Smooth school floors and 1.4 N of wheel load leave a small robot car little grip, and this tyre has to make the most of it. It goes on a rim 19 mm wide whose serrated outside measures 61.2 mm at the outer face and 60.5 mm at the inner edge, with serrations 0.7 mm deep; the outer face is a flat ring down to 52.6 mm. The wheel should roll at about 69 mm diameter, a plate above and ahead of it limits the radius to 37 mm, and the same plate's side edge is 2 mm inboard of the rim. Staff must be able to replace it by hand, and we need 10,000 a year.

Grip at so light a load comes from a soft surface, so I choose silicone, which is pressed in a mould and stretches enough to go on by hand.

The bore is 59.5 mm, smaller than the rim over its serrations, so the tyre sits 2 to 3% stretched and holds by its own tension. The rim narrows inward and would let the tyre creep that way. A 1 mm lip with a 54.5 mm opening lies on the rim's outer face and stops it. The lip makes the tyre 20 mm wide, and nothing stands out toward the inboard plate.

Under the tread the wall is about 4 mm thick. The tread is staggered rows of hexagons, 32 to a row, 4.8 mm across and 0.8 mm high. Their flanks slope by 25°, which lets the mould's segments pull away. The shoulders are rounded to 1.5 mm.

The model, in CadQuery:

```python
"""Tyre."""

from math import cos, radians, sin, tan
import cadquery as cq

WHEEL_D, TYRE_W, TYRE_SHOULDER, TYRE_LIP_D = 69, 20, 1.5, 54.5
TREAD_LINE_W, TREAD_LINE_DEPTH = 0.4, 0.15
TYRE_BORE = 59.5  # stretched over the serrations
KNOBS, KNOB_AF, KNOB_H, KNOB_DRAFT, KNOB_ROW, TREAD_W = 32, 4.8, 0.8, 25, 5.4, 18.4
RIM_W = 19


def polar(radius, angle):
    return radius * cos(radians(angle)), radius * sin(radians(angle))


def lean(height, angle):
    return height * tan(radians(angle))


def make_tyre():
    carcass_r, root = WHEEL_D / 2 - KNOB_H, 1.6 * KNOB_H
    spread = 2 * lean(root, KNOB_DRAFT)
    corners = 1 / cos(radians(30))  # width over corners / width across flats

    knobs = cq.Workplane("XY")
    for k in range(-2, 3):
        foot = polar(WHEEL_D / 2 - root, k % 2 * 180 / KNOBS)
        knob = (
            cq.Workplane(cq.Plane(origin=(*foot, k * KNOB_ROW), xDir=(0, 0, 1), normal=(*foot, 0)))
            .polygon(6, (KNOB_AF + spread) * corners)
            .workplane(offset=2 * root)
            .polygon(6, (KNOB_AF - spread) * corners)
            .loft(ruled=True)
        )
        knobs = knobs.union(knob)

    # Fine line round the middle of the tread
    floor, half = WHEEL_D / 2 - TREAD_LINE_DEPTH, TREAD_LINE_W / 2
    line = cq.Workplane("XY").circle(WHEEL_D).circle(floor).extrude(half, both=True)
    envelope = cq.Workplane("XY").cylinder(TREAD_W, WHEEL_D / 2).cut(line)
    knobs = knobs.intersect(envelope.rotate((0, 0, 0), (0, 0, 1), 180))

    tread = (
        cq.Workplane("XY")
        .polarArray(0, 0, 360, KNOBS)
        .eachpoint(lambda loc: knobs.val().moved(loc))
    )

    # The bore stops at a lip that lies on the rim's outer face
    return (
        cq.Workplane("XY")
        .cylinder(TYRE_W, carcass_r)
        .edges("%CIRCLE")
        .fillet(TYRE_SHOULDER)
        .faces("<Z")
        .workplane()
        .cboreHole(TYRE_LIP_D, TYRE_BORE, RIM_W)
        .union(tread)
    )


result = make_tyre()
```
